- Closes a motor housing, carries the floating bearing and encloses the feedback parts.
- Front joint z = 0, rear joint z = 44, y up.
- Housing seat: 127 mm, 7.3 deep. Brake spigot at the rear: 126.9 × 7. Both sealed. Housing dowel: 4 mm, x 38, y −61.5.
- On the diagonals of a 165 circle, M6 rods reach 12.5 mm in from the front and M6 screws 10.5 mm from the rear.
- Bearing 52 × 15, front at z = −18, wave washer 2 mm high behind it; 300 N.
- A 36 mm hub turns from z = 6; its set screw, at z = 11, needs key access from −x.
- Generator pack: 79.85 diameter, z = 26 to 36, clamped.
- Behind it a Hall board on two M3 screws, at −6° and 66° from +x, and a lead socket on one, at 165°; all 44.5 mm from the axis.
- Signal connector on top: x −5, z 19, M3 on a 20 square.
- Earth and sensor leads pass through.
- 120 °C; within 150 square.
- 3,000 a year.

With posts, pads and a bearing boss on one web, this is a casting. A356 in a gravity die suits 3,000 a year. The outside is 138 mm square with 0.6° of draft, turned seats carry 1.1 mm of stock, and corner pockets keep the walls even. The signal connector's seat is milled at y = 68, which leaves at least 0.6 mm to mill. At y = 68.5 it would lie only 0.14 mm under the cast skin at its rear edge, and such a casting varies by about 0.3 mm a side, so skin could be left under the connector. The screw holes start from the same face, and 1.4 mm of metal still closes them toward the inside.

The web is 4.5 mm thick. The bearing boss reaches forward from it, with gussets. At 120 °C the aluminium seat opens about 0.06 mm more than the bearing ring, so a groove in the seat takes an O-ring that stops the ring from creeping.

Each corner is tapped M6 from both ends, 16 mm deep. About 6 mm of solid metal remains between the holes, so nothing leaks along them.

The post tops are turned at z = 35.5. The pack ends at 36, so clamps on the posts bear on it. One more post, turned bright with them, takes the earth lug. An M14 × 1 plug hole in the side leads to the set screw.

CAD program (CadQuery, mm):

```python
"""Rear shield, with z = 0 at the front joint.

Values named _AT or _END are distances behind the motor's front flange; the front joint lies at 264.
"""

from math import cos, hypot, radians, sin, tan
import cadquery as cq

BODY, BODY_R = 138, 15
BOLT_CIRCLE = 165
REAR_SHIELD_AT = 264
ADAPTER_AT = 308
SPIGOT_PLAY = 0.1
CAST_STOCK = 1.1
PITCH = {3: 0.5, 4: 0.7, 5: 0.8, 6: 1, 8: 1.25}
CORD_GROOVE_W = 2.2
CORD_GROOVE_DEPTH = 1.2
GASKET_SET = 0.8
DOWEL_L = 12
DOWEL_HOLE = 4.1
DOWEL_PLACE = (38, -61.5)
REAR_BEARING, REAR_BEARING_AT = (25, 52, 15), 246
WAVE_H = 2
REAR_SEAT_D, REAR_SPIGOT_L = 127, 7
REAR_SHIELD_L = ADAPTER_AT - REAR_SHIELD_AT
REAR_WEB, REAR_ROOM_R, REAR_BOSS_R, REAR_BOSS_BORE = (-3, 1.5), 62.3, 31, 34
PLUG_AT = 275
PLUG_D = 19
PLUG_HEAD_T = 3
PLUG_THREAD = 14
PLUG_SEAT, PLUG_SEAT_D = BODY / 2 - 0.2 - PLUG_HEAD_T - GASKET_SET, PLUG_D + 1
TACHO_D = 80
TACHO_AT = 290
TACHO_L = 10
TACHO_END = TACHO_AT + TACHO_L
POST_R = 44.5
POST_D = 8
CLAMP_ANGLES = (90, 210, 330)
CLAMP_HEEL = 0.5
POST_END = TACHO_END - CLAMP_HEEL  # the pack stands proud of the posts, so that the clamps bear on it
BOARD_ANGLE = 30
BOARD_POST_ANGLE = 36
POST_ANGLES = (BOARD_ANGLE - BOARD_POST_ANGLE, BOARD_ANGLE + BOARD_POST_ANGLE)
EARTH_R, EARTH_ANGLE, EARTH_POST_D, LEAD_SOCKET_ANGLE = 46, 140, 9.5, 165
GROMMET_PLACE = (51.5, 112)
GROMMET_HOLE = 11
SIGNAL_X = -5
SIGNAL_AT = 283
SOCKET_BASE = 26
SOCKET_PITCH = 20
LEAD_OPENING = 16
SIGNAL_PAD, SIGNAL_SEAT, SIGNAL_SEAT_R = BODY / 2 - 1, SOCKET_BASE + 3, 5  # at least 0.6 under the drafted skin, so that the seat cleans up


def polar(radius, angle):
    return radius * cos(radians(angle)), radius * sin(radians(angle))


CORNERS = [polar(BOLT_CIRCLE / 2, 45 + 90 * k) for k in range(4)]
POSTS = [polar(POST_R, angle) for angle in (*CLAMP_ANGLES, *POST_ANGLES, LEAD_SOCKET_ANGLE)]
EARTH_POST = polar(EARTH_R, EARTH_ANGLE)
SOCKET_HOLES = [(i * SOCKET_PITCH / 2, j * SOCKET_PITCH / 2) for i, j in ((1, 1), (-1, 1), (-1, -1), (1, -1))]


def broken(points):
    """A contour in which each corner (r, z, size) is chamfered."""
    out = []
    for k, (r, z, *size) in enumerate(points):
        if not size:
            out.append((r, z))
            continue
        for other in (points[k - 1], points[(k + 1) % len(points)]):
            share = size[0] / hypot(other[0] - r, other[1] - z)
            out.append((r + (other[0] - r) * share, z + (other[1] - z) * share))
    return out


def section(points):
    """A half section (r, z) to revolve; a corner (r, z, size) is chamfered."""
    return cq.Workplane("XZ").polyline(broken(points)).close()


def cast_section(points):
    """The same for cast shapes; a corner (r, z, radius) is rounded."""
    outline = [point[:2] for point in points]
    sketch = cq.Sketch().polygon([*outline, outline[0]])
    for r, z, *radius in points:
        if radius:
            sketch = sketch.vertices(cq.selectors.NearestToPointSelector((r, z, 0))).fillet(radius[0]).reset()
    return cq.Workplane("XZ").placeSketch(sketch)


def cord_groove(seat_d, middle):
    root = seat_d / 2 - CORD_GROOVE_DEPTH
    start, end = middle - CORD_GROOVE_W / 2, middle + CORD_GROOVE_W / 2
    return section([(root, start), (seat_d / 2 + 1, start), (seat_d / 2 + 1, end), (root, end)])


def drilled(d, depth, thread=0, thread_depth=0):
    """What a 140 degree drill, and a tap after it, take away below z = 0."""
    wall = [(thread / 2, 0), (thread / 2, -thread_depth), (d / 2, -thread_depth)] if thread else [(d / 2, 0)]
    return section([(0, 0), *wall, (d / 2, -depth), (0, -depth - d / 2 / tan(radians(70)))]).revolve()


def tap_drill(d):
    return round(d - PITCH[d] + 0.04, 1)


def drill_depth(d, thread_depth):
    return thread_depth + 2 * PITCH[d]


def tapped(d, thread_depth):
    return drilled(tap_drill(d), drill_depth(d, thread_depth), d, thread_depth)


def holes(plane, points, hole):
    """The same hole at each of the points on a plane."""
    return cq.Workplane(plane).pushPoints(points).eachpoint(lambda loc: hole.val().moved(loc), True)


def radial(angle, radius, z):
    """A plane that looks outward from the shaft's line; its x runs along the shaft."""
    return cq.Plane((*polar(radius, angle), z), (0, 0, 1), (*polar(1, angle), 0))


def top_face(x, y, z):
    return cq.Plane((x, y, z), (-1, 0, 0), (0, 1, 0))


def forward(z):
    return cq.Plane((0, 0, z), (1, 0, 0), (0, 0, -1))


SOCKET_THREAD_DEPTH = 6.2


def rear_seat(face):
    return [(REAR_SEAT_D / 2 + 2, face), (REAR_SEAT_D / 2, face, 0.6), (REAR_SEAT_D / 2, face - REAR_SPIGOT_L - 0.3), (REAR_SEAT_D / 2 - 3, face - REAR_SPIGOT_L - 0.3)]


REAR_SPIGOT_R = (REAR_SEAT_D - SPIGOT_PLAY) / 2
REAR_BOSS_FACE = REAR_BEARING_AT - REAR_SHIELD_AT - 2
REAR_BOSS_FLOOR = REAR_BEARING_AT + REAR_BEARING[2] + WAVE_H - REAR_SHIELD_AT
REAR_BOSS_BACK = REAR_BOSS_FLOOR + 4.5
REAR_BORE = [(REAR_BOSS_R + 1, REAR_BOSS_FACE), (REAR_BEARING[1] / 2 + 0.01, REAR_BOSS_FACE, 1), (REAR_BEARING[1] / 2 + 0.01, REAR_BOSS_FLOOR), (REAR_BOSS_BORE / 2 - 1, REAR_BOSS_FLOOR)]
REAR_SPIGOT = [(REAR_SPIGOT_R - 5, -REAR_SPIGOT_L), (REAR_SPIGOT_R, -REAR_SPIGOT_L, 0.6), (REAR_SPIGOT_R, 0), (BOLT_CIRCLE / 2 + 14, 0)]
POST_TOP, TACHO_FLOOR = POST_END - REAR_SHIELD_AT, TACHO_AT - REAR_SHIELD_AT
SEAT_RING_AT = REAR_BEARING_AT + REAR_BEARING[2] / 2
SEAT_GROOVE = (REAR_BEARING[1] + 2 * CORD_GROOVE_DEPTH, SEAT_RING_AT - REAR_SHIELD_AT - CORD_GROOVE_W / 2, SEAT_RING_AT - REAR_SHIELD_AT + CORD_GROOVE_W / 2)
TACHO_SEAT = [(EARTH_R + EARTH_POST_D / 2 + 1, POST_TOP), (TACHO_D / 2, POST_TOP, 0.5), (TACHO_D / 2, TACHO_FLOOR), (TACHO_D / 2 - 2.5, TACHO_FLOOR)]
CORNER_THREAD_DEPTH, POST_THREAD_DEPTH, EARTH_THREAD_DEPTH, KEY_HOLE = 16, 9, 10.5, 8


def pocket(inset):
    """The pocket round one corner bolt, drawn in by the draft."""
    near, far, bolt = 27 + inset, BODY / 2 - 3.5 - inset, CORNERS[0][0] - 6 - inset
    return (
        cq.Sketch()
        .polygon([(near, near), (far, near), (far, bolt), (bolt, bolt), (bolt, far), (near, far), (near, near)])
        .circle(REAR_SEAT_D / 2 + 3 + inset, mode="s")
        .vertices(cq.selectors.NearestToPointSelector((bolt, bolt, 0)))
        .fillet(6 + inset)
        .reset()
        .vertices("<X or >X or <Y or >Y")
        .fillet(1.8 - inset)
        .reset()
    )


def rear_shield_casting():
    """As it leaves the die, which parts at the joint face."""
    stock, (web_front, web_rear), top = CAST_STOCK, REAR_WEB, REAR_SHIELD_L + CAST_STOCK
    floor = REAR_BOSS_BACK
    shield = (
        cq.Workplane("XY", origin=(0, 0, -stock))
        .sketch()
        .rect(BODY, BODY)
        .vertices()
        .fillet(BODY_R)
        .finalize()
        .extrude(top + stock, taper=0.6)
    )
    depth = top - web_rear - 2
    pocket_bottom = pocket(depth * tan(radians(1.3))).moved(cq.Location((0, 0, -depth)))
    pocket_core = cq.Workplane("XY", origin=(0, 0, top)).placeSketch(pocket(0), pocket_bottom).loft(ruled=True)
    for k in range(4):
        shield = shield.cut(pocket_core.rotate((0, 0, 0), (0, 0, 1), 90 * k))
    # feedback room and the wall that seats the tachogenerator
    seat = TACHO_FLOOR + stock
    shield = shield.cut(
        cast_section([(0, top + 1), (REAR_ROOM_R + 0.1, top + 1), (REAR_ROOM_R - 1, web_rear, 1.5), (TACHO_D / 2 + 3.2, web_rear, 1.5), (TACHO_D / 2 + 2.6, POST_TOP + stock),
                      (TACHO_D / 2 - stock, POST_TOP + stock), (TACHO_D / 2 - stock - 0.4, seat), (TACHO_D / 2 - 2, seat), (TACHO_D / 2 - 2.6, web_rear, 1.5),
                      (REAR_BOSS_R, web_rear), (REAR_BOSS_R - 2, floor), (0, floor)]).revolve()
    )
    web = cq.Plane.XY((0, 0, web_rear - 1))
    post_h = POST_TOP + stock - web_rear + 1
    shield = shield.union(cq.Workplane(web).pushPoints(POSTS).circle(POST_D / 2 + 0.7).extrude(post_h, taper=1.2))
    shield = shield.union(cq.Workplane(web).pushPoints([EARTH_POST]).circle(EARTH_POST_D / 2 + 0.7).extrude(post_h, taper=1.2))
    # spigot, bearing boss and gussets
    shield = shield.union(
        cast_section([(0, 0), (REAR_SPIGOT_R + stock + 0.2, 0), (REAR_SPIGOT_R + stock, -REAR_SPIGOT_L - stock), (REAR_SPIGOT_R - 3.5, -REAR_SPIGOT_L - stock), (REAR_SPIGOT_R - 3.9, web_front, 1),
                      (REAR_BOSS_R + 0.5, web_front, 1.5), (REAR_BOSS_R, REAR_BOSS_FACE - stock), (0, REAR_BOSS_FACE - stock)]).revolve()
    )
    bar = cq.Workplane(forward(web_front + 1)).rect(REAR_SEAT_D - 3, 4).extrude(15, taper=2.5)
    gussets = (
        bar.rotate((0, 0, 0), (0, 0, 1), 45)
        .union(bar.rotate((0, 0, 0), (0, 0, 1), 135))
        .intersect(section([(0, 0), (REAR_SPIGOT_R - 2, 0), (REAR_SPIGOT_R - 2, -5), (REAR_BOSS_R + 10, -8), (REAR_BOSS_R - 1, -15), (0, -15)]).revolve())
    )
    shield = shield.union(gussets)
    # pads behind the signal connector, whose screw holes are blind, and behind the side plug
    shield = shield.union(
        cq.Workplane(web)
        .center(SIGNAL_X, REAR_ROOM_R - 0.6)
        .rect(SIGNAL_SEAT, 7)
        .extrude(SIGNAL_AT - REAR_SHIELD_AT + SOCKET_BASE / 2, taper=1.5)
    )
    shield = shield.union(
        cq.Workplane(web)
        .center(-REAR_ROOM_R, 0)
        .rect(6, 22)
        .extrude(PLUG_AT - REAR_SHIELD_AT + PLUG_D / 2, taper=2)
    )
    # cored bores
    bore = REAR_BEARING[1] / 2 - stock
    return shield.cut(
        cast_section([(0, REAR_BOSS_FACE - 2), (bore, REAR_BOSS_FACE - 2), (bore - 0.6, REAR_BOSS_FLOOR - stock, 1.5), (REAR_BOSS_BORE / 2 + 0.3, REAR_BOSS_FLOOR - stock),
                      (REAR_BOSS_BORE / 2, floor + 1), (0, floor + 1)]).revolve()
    )


outside, plug_z = REAR_SPIGOT[-1][0], PLUG_AT - REAR_SHIELD_AT
root, start, end = SEAT_GROOVE
shield = rear_shield_casting()
shield = shield.cut(section([*REAR_SPIGOT, (outside, -9), (REAR_SPIGOT[0][0], -9)]).revolve())
shield = shield.cut(cord_groove(REAR_SEAT_D, -REAR_SPIGOT_L / 2).revolve())
shield = shield.cut(section([*REAR_BORE, (REAR_BORE[-1][0], REAR_BOSS_FACE - 2), (REAR_BORE[0][0], REAR_BOSS_FACE - 2)]).revolve())
# an O-ring in the seat keeps the floating outer ring from creeping round
shield = shield.cut(section([(0, start), (root / 2, start), (root / 2, end), (0, end)]).revolve())
shield = shield.cut(section([(outside, REAR_SHIELD_L + 2), (outside, REAR_SHIELD_L), *rear_seat(REAR_SHIELD_L), (REAR_SEAT_D / 2 - 3, REAR_SHIELD_L + 2)]).revolve())
shield = shield.cut(section([*TACHO_SEAT, (TACHO_SEAT[-1][0], POST_TOP + 2), (TACHO_SEAT[0][0], POST_TOP + 2)]).revolve())
for plane in (forward(0), cq.Plane.XY((0, 0, REAR_SHIELD_L))):
    shield = shield.cut(holes(plane, CORNERS, tapped(6, CORNER_THREAD_DEPTH)))
post_plane = cq.Plane.XY((0, 0, POST_TOP))
shield = shield.cut(holes(post_plane, POSTS, tapped(3, POST_THREAD_DEPTH)))
# the earth post's top is turned bright with the other posts, and is not painted
shield = shield.cut(holes(post_plane, [EARTH_POST], tapped(4, EARTH_THREAD_DEPTH)))
shield = shield.cut(cq.Workplane("XY").center(*DOWEL_PLACE).circle(DOWEL_HOLE / 2).extrude(DOWEL_L / 2, both=True))
shield = shield.cut(cq.Workplane("XY").center(*polar(*GROMMET_PLACE)).circle(GROMMET_HOLE / 2).extrude(5, both=True))
# seat of the signal connector
signal = top_face(SIGNAL_X, SIGNAL_PAD, SIGNAL_AT - REAR_SHIELD_AT)
shield = shield.cut(
    cq.Workplane(signal)
    .sketch()
    .rect(SIGNAL_SEAT, SIGNAL_SEAT)
    .vertices()
    .fillet(SIGNAL_SEAT_R)
    .finalize()
    .extrude(2)
)
shield = shield.cut(cq.Workplane(signal).circle(LEAD_OPENING / 2).extrude(-12))
shield = shield.cut(holes(signal, SOCKET_HOLES, tapped(3, SOCKET_THREAD_DEPTH)))
# side plug, and behind it the way for a key to the feedback hub
plug = radial(180, PLUG_SEAT, plug_z)
shield = shield.cut(cq.Workplane(plug).circle(PLUG_SEAT_D / 2).extrude(6))
shield = shield.cut(cq.Workplane(plug).circle(PLUG_THREAD / 2).extrude(-9))
shield = shield.cut(cq.Workplane(plug).circle(KEY_HOLE / 2).extrude(-(PLUG_SEAT - REAR_BOSS_R - 4)))

result = shield
```
